- Roll control surface at the rear edge of a drone's wing, turning 20° each way.
- Datum: inner end of the hinge line, which is 363 mm long.
- It completes the wing's section: 44 mm from hinge to rear edge at the inner end, 30 mm at the outer end. The wing allows a nose radius of 5.1 mm there, falling to 3.0 mm, with a 0.6 mm gap.
- Carbon hinge rod, 1.5 mm, through its whole length. A fixed support 3 mm wide and 3.8 mm across holds the rod at 182 mm.
- Servo drive: a 1.5 mm wire runs square to the hinge, 18.5 mm from the datum; its end, bent parallel to the hinge, reaches to 27 mm. The servo's arm is 15 mm long, and the surface must turn as far as the arm.
- The stalled servo gives 0.5 N m.
- This piece may add at most 0.5° of play, against flutter.
- Rain; 40 a year.

Flutter sets the details: a loose surface shakes. A sintered hole for a 1.5 mm rod comes out too loose, so both ends and the horn have seats of 2.2 mm for bonded brass bushes with a 1.55 mm bore. Hinge and horn then give 0.1 mm of play together, or 0.4° on a 15 mm horn.

The horn is as long as the servo's arm, so the surface turns one to one. A stalled servo pulls 0.5 N m / 15 mm = 33 N. The horn is 2 mm thick on a foot 15 mm long, with a rib below to spread the pull. If one end bush took all 33 N, it would see 33 / (1.5 x 5) = 4.4 MPa.

Sintered PA12 forms the hollow surface and its horn together, with a skin of 0.8 mm to keep the mass behind the hinge low. A straight way through both ends and the horn's rib lets a lance clear the powder. A notch at mid-length clears the rod's support by 0.6 mm.

Rain gets in, because the powder's way stays open at both ends. The hollow behind it lies up to 1.8 mm lower than its sill, so without a drain about 5 g of water could stay at the rear edge, the worst place for flutter. A 2.5 mm drain hole therefore goes through the underside, 10 mm from the datum along the hinge line and 34 mm behind it. Its rear rim lies only about 0.2 mm above the hollow's lowest point, so nearly all the water runs out.

The part in CadQuery (millimetres):

```python
"""Aileron starboard, drawn in its place on the aircraft: x to port, y aft, z up.

The brief's datum, the inner end of the hinge line, lies at (-680, 191, 222.5).
"""

import math
import cadquery as cq

SKIN = 0.8
TRAILING_EDGE = 0.9
END_RIB = 1.2
BAND_X = 561
HALF_SPAN = 1175
OUTER_ROWS = [
    (BAND_X, 27, 235, 215, 214, 24, 3.5),
    (690, 62, 232, 236, 214, 21, 3.3),
    (800, 92, 229, 254, 214, 19, 3.2),
    (915, 124, 226, 271, 215, 17, 3),
    (985, 146, 224, 273, 216, 15, 3),
    (1050, 170, 223, 269, 217, 12, 3),
    (1095, 189, 222, 272, 218, 10, 2.5),
    (1120, 202, 222, 277, 218, 9, 2),
    (1141, 217, 221, 283, 219, 7, 2),
    (1160, 242, 221, 290, 219, 5, 1),
    (1169, 263, 220, 293, 220, 3, 0),
    (HALF_SPAN, 286, 220, 295, 220, 1.5, 0),
]
AILERON_FROM, AILERON_TO, AILERON_NOSE = cq.Vector(680, 191, 222.5), cq.Vector(1040, 240, 220.5), (5.1, 3.0)
FLAP_GAP = 0.6
HINGE_HOLE = 1.8
HINGE_BOSS = 7
BUSH_SEAT = 2.2
HINGE_BUSH_LENGTH = 5
KNUCKLE_D, KNUCKLE_WIDTH, HORN_FOOT = 3.8, 3, 15
POWDER_WAY = (4, 12)  # behind the hinge line; it runs straight through both ends and the horn's rib
DRAIN_D, DRAIN_AT = 2.5, (10, 34)  # along the hinge line and behind it, where the hollow lies lower than the powder's way
HORN_RADIUS, HORN_X, HORN_THICK, PUSHROD_LENGTH = 15, -4, 2, 42
SERVO_STATION, SERVO_DEPTH = 26, 5.6  # along the hinge line; its axis under the skin

# x runs along the hinge line and y aft
way = (AILERON_TO - AILERON_FROM).normalized()
length = (AILERON_TO - AILERON_FROM).Length
hinge = cq.Plane(origin=AILERON_FROM, xDir=way, normal=way.cross(cq.Vector(0, 1, 0)))


def slab(x0, x1, y0, y1):
    """A block along the hinge line, 15 up and down from it."""
    return cq.Workplane(hinge).center((x0 + x1) / 2, (y0 + y1) / 2).box(x1 - x0, y1 - y0, 30)


def rod(start, end, d):
    return cq.Solid.makeCylinder(d / 2, (end - start).Length, start, end - start)


def steps(first, last, count):
    return [first + (last - first) * k / (count - 1) for k in range(count)]


def wing_row(at):
    """The row at any station, on curves that pass through the given rows and never overshoot them."""
    rows = OUTER_ROWS
    rates = [[(v - u) / (b[0] - a[0]) for u, v in zip(a, b)] for a, b in zip(rows, rows[1:])]
    slopes = [rates[0], *([2 * p * q / (p + q) if p * q > 0 else 0 for p, q in zip(a, b)] for a, b in zip(rates, rates[1:])), rates[-1]]
    k = max(i for i, row in enumerate(rows[:-1]) if row[0] <= at)
    span = rows[k + 1][0] - rows[k][0]
    t = (at - rows[k][0]) / span
    return tuple((1 + 2 * t) * (1 - t) ** 2 * a + t * t * (3 - 2 * t) * b + span * t * (1 - t) * ((1 - t) * p - t * q)
                 for a, b, p, q in zip(rows[k], rows[k + 1], slopes[k], slopes[k + 1]))


def curve(points, ways=None):
    return cq.Edge.makeSpline(points, tangents=ways, parameters=list(range(len(points))), scale=False)


def foil_point(row, s, side, wall=0):
    """On a NACA four-digit aerofoil at the fraction s of its chord: side 1 is the top, -1 the underside; wall goes inward."""
    x, y0, z0, y1, z1, thick, camber = row

    def height(s):
        half = 5 * (0.2969 * math.sqrt(s) - 0.126 * s - 0.3516 * s**2 + 0.2843 * s**3 - 0.1036 * s**4)
        rise = camber / 100 * (y1 - y0) * (1 - ((s - 0.4) / (0.4 if s < 0.4 else 0.6)) ** 2)
        return z0 + s * (z1 - z0) + rise + side * (thick * half + TRAILING_EDGE / 2 * s)

    slope = (height(s + 1e-4) - height(s)) / (1e-4 * (y1 - y0))
    return cq.Vector(x, y0 + s * (y1 - y0), height(s) - side * wall * math.hypot(1, slope))


def foil(row, wall=0):
    """The outline of an aerofoil, or with a wall that of the room inside it."""
    if not wall:
        top, under = ([foil_point(row, r * r, side) for r in steps(0, 1, 9)] for side in (1, -1))
        nose = cq.Vector(0, 0, 5 * 0.2969 * row[5] / 8)
        ends = [(line[-1] - foil_point(row, (1 - 0.001 / 8) ** 2, side)) * 1000 for line, side in ((top, 1), (under, -1))]
        return cq.Wire.assembleEdges([
            curve(top, [nose, ends[0]]),
            cq.Edge.makeLine(top[-1], under[-1]),
            curve(under[::-1], [ends[1] * -1, nose]),
        ])

    def end_of_room(shut, clear):
        for _ in range(24):
            s = (shut + clear) / 2
            shut, clear = (shut, s) if foil_point(row, s, 1, wall).z - foil_point(row, s, -1, wall).z > 0.8 else (s, clear)
        return clear

    first, last = end_of_room(2 * wall / (row[3] - row[1]), 0.3), end_of_room(1, 0.3)
    top, under = ([foil_point(row, r * r, side, wall) for r in steps(math.sqrt(first), math.sqrt(last), 10)] for side in (1, -1))
    return cq.Wire.assembleEdges([
        curve(top),
        cq.Edge.makeLine(top[-1], under[-1]),
        curve(under[::-1]),
        cq.Edge.makeLine(under[0], top[0]),
    ])


def panel(wall=0):
    stations = steps(AILERON_FROM.x - 20, AILERON_TO.x + 10, 13)
    return cq.Workplane(obj=cq.Solid.makeLoft([foil(wing_row(x), wall) for x in stations]))


def flap_shape(inset=0.0):
    """A control surface's round nose and all that lies behind it. inset narrows it."""
    sections = []
    for station, radius in ((inset, AILERON_NOSE[0] - inset), (length - inset, AILERON_NOSE[1] - inset)):
        outline = [(inset, radius), (inset, 25), (90, 25), (90, -25), (inset, -25), (inset, -radius)]
        corners = [hinge.toWorldCoords((station, aft, up)) for aft, up in outline]
        nose = hinge.toWorldCoords((station, -radius, 0))
        sections.append(cq.Wire.assembleEdges([
            *(cq.Edge.makeLine(a, b) for a, b in zip(corners, corners[1:])),
            cq.Edge.makeThreePointArc(corners[-1], nose, corners[0]),
        ]))
    return cq.Workplane(obj=cq.Solid.makeLoft(sections, True))


def hinge_rod(first, last, d):
    return rod(AILERON_FROM + way * first, AILERON_FROM + way * last, d)


def knuckle_notch(wall=0):
    middle, half = length / 2, KNUCKLE_WIDTH / 2 + FLAP_GAP + wall
    return slab(middle - half, middle + half, -10, KNUCKLE_D / 2 + FLAP_GAP + wall)


# A hollow aileron with its horn; a lance clears its powder from end to end
hollow = panel(SKIN)
powder_way = hollow.intersect(slab(-3, length + 3, *POWDER_WAY))
room = hollow.intersect(flap_shape(SKIN))
# Solid ends for the hinge rod
for at in (0, length):
    room = room.cut(slab(at - HINGE_BOSS, at + HINGE_BOSS, -2.5, 2.5))
room = (
    room.cut(knuckle_notch(END_RIB))
    .cut(slab(SERVO_STATION + HORN_X - 0.5, SERVO_STATION + HORN_X + HORN_THICK + 0.5, -10, HORN_FOOT + 1))  # rib under the horn
    .union(powder_way)
)

# The horn leans with the line from the hinge to the servo's spline
spline = hinge.toWorldCoords((SERVO_STATION, -PUSHROD_LENGTH, 0))
row = wing_row(spline.x)
rise = foil_point(row, (spline.y - row[1]) / (row[3] - row[1]), 1).z - SERVO_DEPTH - spline.z
tilt = -math.asin(rise / PUSHROD_LENGTH)
horn_plane = cq.Plane(
    origin=hinge.toWorldCoords((SERVO_STATION + HORN_X, 0, 0)),
    xDir=hinge.yDir * math.cos(tilt) + hinge.zDir * math.sin(tilt),
    normal=hinge.xDir,
)
horn = (
    cq.Workplane(horn_plane)
    .polyline([(0, 0), (HORN_FOOT, 0), (HORN_FOOT, 2), (2, HORN_RADIUS + 1.5), (-2.4, HORN_RADIUS - 0.7), (0, AILERON_NOSE[0] + 1)])
    .close()
    .extrude(HORN_THICK)
    .union(cq.Workplane(horn_plane).center(0, HORN_RADIUS).circle(2.6).extrude(HORN_THICK))
    .cut(cq.Workplane(horn_plane).center(0, HORN_RADIUS).circle(BUSH_SEAT / 2).extrude(HORN_THICK))
)

# The drain starts in the middle of the hollow, so that it pierces the underside only
drain = hinge.toWorldCoords((*DRAIN_AT, 0))
row = wing_row(drain.x)
middle = foil_point(row, (drain.y - row[1]) / (row[3] - row[1]), 0)

part = (
    panel()
    .intersect(flap_shape())
    .union(horn)
    .cut(room)
    .cut(knuckle_notch())
    .cut(hinge_rod(-1, length + 1, HINGE_HOLE))
    .cut(hinge_rod(-1, HINGE_BUSH_LENGTH, BUSH_SEAT))
    .cut(hinge_rod(length - HINGE_BUSH_LENGTH, length + 1, BUSH_SEAT))
    .cut(rod(middle, middle - cq.Vector(0, 0, 15), DRAIN_D))
)

result = part.mirror("YZ")
```
